- Thumb button that locks a drone's battery in place. A twin on the other side shares the load.
- Datum: the battery's middle plane, the rear wall of its case, and mid height.
- It moves sideways in a hollow cap behind that wall. The cap's side wall lies 24 to 25.3 mm out and its end wall 12.2 aft. An inner rib stands 12 mm out.
- Openings in the side wall: one for the thumb, 8.6 below to 11.3 above mid height, reaching 10.2 aft; one for the catch, 10.2 to 17.6 below, reaching 7.8 aft.
- The aircraft's catch has its inner edge 24.7 out and its holding face 5.2 aft. The shell around the button leans in, from 29.1 out at the button's foot to 28.0 at its top.
- A coil spring, 4.4 mm outside with 0.45 wire, stands on the rib and pushes outward with 3 to 6 N.
- Battery 365 g. Allow for a 50 g shock, 90 N on each latch.
- Dust should stay out. 20,000 a year.

Button, hook, guide and spring peg move together, so one PC-ABS moulding does it all.

The hook reaches 27.7 mm out, and a 3.4 mm stroke draws it back to 24.3, which is 0.4 clear of the catch. A sloped front lets it snap in by itself. At the catch's edge it measures about 4 × 4.3 mm, so 90 N gives 5 MPa of shear.

The button stands 2.7 mm proud of the shell at its foot and 3.8 mm at its top. Pressed, it ends about flush: 0.7 mm below the shell at the foot, 0.4 mm above it at the top. It has grooves for the thumb and is hollowed behind. A solid core under the spring would be 5.2 mm thick, four times the 1.3 mm walls, and would sink at the thumb's face. So a cross of ribs carries the spring. They are 0.8 mm thick at the face, about 60% of the wall, run out to the button's walls, and go on inward as the spring's peg, 3 mm across. With draft they thin to 0.5 mm at its tip, where a thumb's 50 N gives 17 MPa.

The hook lies well below the thumb, so the latch would tip. A blade 1.6 mm thick between the two reaches far into the cap, where guides can keep it square. A 3 mm peg centres the spring, and its tip meets the cap's rib at the end of the stroke.

A plate behind the cap's wall stops the latch outward. Its skirt runs down into the catch's opening. Bare edges with 0.2 mm of play would keep grit out of the cap, but fine dust would still pass, at the plate's front edge from the thumb's opening too. So the skirt's bottom and aft end stand back by 0.8 mm and carry a strip of soft foam 1 mm thick, which fills the slit and slides with the latch.

The front edge keeps its 0.2 mm, because in a shock it bears on the case's rear wall. Cut back as well, it would leave the 90 N to the hook's nose, 2 mm² at 43 MPa. Its foam, 2 mm wide and 1 mm thick, is glued to the plate's inner face instead and stands 0.4 mm over the edge, against that wall. The two strips rub on about 40 mm². With a foam that pushes back with 10 kPa they drag by 0.4 N at most, against the spring's 3 N. The spring also holds the plate to the side wall, where a hairline of about 0.1 mm at most remains.

The part in CadQuery (millimetres):

```python
"""Right latch, on the side of -x. x = 0 is the battery's middle plane, z = 0 its mid height; the rear wall of its case lies at y = 80, and aft is +y.
FLOOR_Z, BUTTON_Z, HOOK_Z and GUIDE_Z are heights in the aircraft, where the battery's mid height is PACK_Z."""

import cadquery as cq

WALL = 1.3
DRAFT = 1
FLOOR_Z = 52
FRAME_END_Y = 89.5
PACK_W = 50.6
PACK_H = 38.6
PACK_END_Y = 93.5
PACK_Z = FLOOR_Z + 0.1 + PACK_H / 2
BUTTON_Z, BUTTON_Y, BUTTON_X, HOOK_Z, HOOK_Y, HOOK_X = (63, 82.5), (82, 90), 31.8, (57, 61), (80.3, 85), 27.7
CATCH_X, CATCH_END_Y = 24.7, FRAME_END_Y - 2  # each hook reaches 2.9 behind its catch
HOOK_NOTCH, SKIRT_PLAY = (CATCH_END_Y + 0.3, 1.7 - PACK_H / 2), 0.8  # end and floor of the cap's notch for hook and catch, which the latch's skirt closes; a 1 mm foam strip fills the play
LATCH_X, LATCH_TRAVEL, LATCH_RIB_X, LATCH_SPRING = 22.6, 3.4, 12, (4.4, 0.45)
GUIDE_Z, GUIDE_T, GUIDE_X = 62, 1.6, 10.4  # the latch's guide blade
CROSS_T = 0.8  # thickness of the ribs behind the button, at its face


def outward(x, y=0, z=0):
    """A workplane in y and z that faces +x."""
    return cq.Workplane("YZ", origin=(x, y, z))


def inward(x, y, z):
    """A workplane in y and -z that faces -x."""
    return cq.Workplane(cq.Plane(origin=(x, y, z), xDir=(0, 1, 0), normal=(-1, 0, 0)))


def oblong(w, h, r):
    return cq.Sketch().rect(w, h).vertices().fillet(r)


LATCH_SPRING_AT = (sum(BUTTON_Y) / 2, sum(BUTTON_Z) / 2 - PACK_Z)


def latch():
    """A ribbed button with a hook below it. A blade between the two runs in the cap's guides and keeps it from rocking; its peg guides the spring and ends the stroke.
    The plate's skirt closes the cap's notch under the hook."""
    (z0, z1), (h0, h1), (y, z) = [v - PACK_Z for v in BUTTON_Z], [v - PACK_Z for v in HOOK_Z], LATCH_SPRING_AT
    w, h = BUTTON_Y[1] - BUTTON_Y[0], z1 - z0
    inside = PACK_W / 2 - WALL - 0.12
    near, far, low, top, heel, hem = HOOK_Y[0] - 0.1, PACK_END_Y - WALL - 0.1, h0 - 0.6, z1 + 0.6, HOOK_NOTCH[0] - SKIRT_PLAY, HOOK_NOTCH[1] + SKIRT_PLAY

    plate = (
        cq.Sketch()
        .polygon([(near, hem), (heel, hem), (heel, low), (far, low), (far, top), (near, top), (near, hem)])
        .vertices("<Y")
        .fillet(0.3)
        .reset()
        .vertices(">X or >Y")
        .fillet(1)
        .reset()
    )
    button = outward(inside, y, z).placeSketch(oblong(w, h, 2.4)).extrude(BUTTON_X - inside, taper=0.7)
    hook = (
        cq.Workplane("XY", origin=(0, 0, h0))
        .polyline([(inside, HOOK_Y[0]), (CATCH_X - 0.3, HOOK_Y[0]), (HOOK_X, HOOK_Y[1] - 0.6), (HOOK_X, HOOK_Y[1]), (inside, HOOK_Y[1])])
        .close()
        .extrude(h1 - h0)
    )
    hollow = outward(LATCH_X, y, z).placeSketch(oblong(w - 2 * WALL, h - 2 * WALL, 1.2)).extrude(BUTTON_X - WALL - LATCH_X, taper=DRAFT)
    blade = (
        inward(LATCH_X + 0.5, (BUTTON_Y[0] + far) / 2, GUIDE_Z - PACK_Z)
        .rect(far - BUTTON_Y[0], GUIDE_T)
        .extrude(LATCH_X + 0.5 - GUIDE_X, taper=0.5)
    )

    # A cross of ribs carries the spring and runs on inward as its peg.
    peg_d, peg_x = LATCH_SPRING[0] - 2 * LATCH_SPRING[1] - 0.5, LATCH_RIB_X + LATCH_TRAVEL
    peg = outward(peg_x, y, z).circle(peg_d / 2).extrude(LATCH_X + 1 - peg_x, taper=-0.7)
    room = outward(LATCH_X, y, z).rect(w, h).extrude(BUTTON_X - LATCH_X).union(peg)
    rib_x = BUTTON_X - WALL / 2
    upright = inward(rib_x, y, z).rect(CROSS_T, h - WALL).extrude(rib_x - LATCH_RIB_X, taper=0.5)
    level = inward(rib_x, y, z).rect(w - WALL, CROSS_T).extrude(rib_x - LATCH_RIB_X, taper=0.5)

    grooves = outward(BUTTON_X - 0.25, y, z).rarray(1, 1.9, 1, 9).rect(w, 1).extrude(1)

    return (
        outward(LATCH_X)
        .placeSketch(plate)
        .extrude(inside - LATCH_X)
        .union(button)
        .union(hook)
        .cut(hollow)
        .union(blade)
        .union(upright.intersect(room))
        .union(level.intersect(room))
        .cut(grooves)
    )


result = latch().mirror("YZ")
```
